Wanted: the bracket that carries a levelling foot out from the chassis of a wheeled robot cell. It lies on top of a rail and reaches over its side. x runs outward from the rail's side face, z up from the rail's top, y along it from the foot's axis.

- In the rail: M8 threads at x = −25, y = ±46.
- Under the overhang: a steel block, top at z = 0, from x = 1 to 61 and y = ±60, with M8 threads at x = 49, y = ±46.
- The foot's 16 mm stem comes up through the block at x = 26, and rises to z = 15 when the foot is raised.
- The body's side panel stands at x = −49; pallets slide past at x = 91.

The foot pushes up with 2.5 kN. People's shins and wet mops meet this part. Volume: 80 a year.

The foot tries to lift the outer end, so the plate pivots on its inner edge and pulls on the rail screws. I run that edge to 44 mm inside the rail's face, 5 mm short of the panel, to make the lever behind the screws as long as the room allows.

Bending is worst at the rail screws: 2.5 kN x 51 mm = 127 N m. At 120 mm wide and 20 thick, less the full width of the two countersinks, the section modulus is about 5,600 mm³, which gives 23 MPa. Aluminium 6061-T6 carries that easily, and anodised it needs no paint.

The blank is laser cut, 114 x 120 mm with 6 mm corners. Four M8 countersinks keep the heads flush. A well 18 mm across and 16 deep is milled from below for the raised stem. It stays blind, with 4 mm above it, so no dirt falls onto the thread. Tumbling takes off the sharp edges.

The model, in FreeCAD:

```python
"""Foot plate. The origin is in the middle of its underside, 13 outside the rail's side face.
FOOT_X, FOOT_BOLT_X and FOOT_PLATE_X count from the middle of the chassis, 230 inside that face."""

import FreeCAD as App
import Part
from FreeCAD import Vector

CLEAR = {2.5: 2.9, 3: 3.4, 4: 4.5, 5: 5.5, 6: 6.6, 8: 9, 10: 11}
SUNK_HEAD = 2.24  # ISO 10642: head over thread
BODY_W = 360
FOOT_X = 256
FOOT_PLATE = (114, 120, 20)
FOOT_BOLT_X = (205, 279)
FOOT_BOLT_Y = 46
STEM_WELL = (18, 16)  # the stem goes right through its block, and on into the plate
FOOT_PLATE_X = BODY_W / 2 + 6 + FOOT_PLATE[0] / 2


def plate(length, width, thickness, radius):
    blank = Part.makeBox(length, width, thickness, Vector(-length / 2, -width / 2, 0))
    corners = [e for e in blank.Edges if e.BoundBox.ZLength > thickness / 2]
    return blank.makeFillet(radius, corners)


def countersunk_hole(x, y, top, radius, sink_radius):
    hole = Part.makeCylinder(radius, top, Vector(x, y, 0))
    # a 90 degree sink is as deep as its radius
    sink = Part.makeCone(0, sink_radius, sink_radius, Vector(x, y, top - sink_radius))
    return hole.fuse(sink)


FOOT_PLATE_BOLTS = [(x - FOOT_PLATE_X, y) for x in FOOT_BOLT_X for y in (-FOOT_BOLT_Y, FOOT_BOLT_Y)]

foot = plate(*FOOT_PLATE, 6)
for x, y in FOOT_PLATE_BOLTS:
    foot = foot.cut(countersunk_hole(x, y, FOOT_PLATE[2], CLEAR[8] / 2, SUNK_HEAD * 8 / 2))
foot = foot.cut(Part.makeCylinder(STEM_WELL[0] / 2, STEM_WELL[1], Vector(FOOT_X - FOOT_PLATE_X, 0, 0)))

result = foot.removeSplitter()
Part.show(result)
```
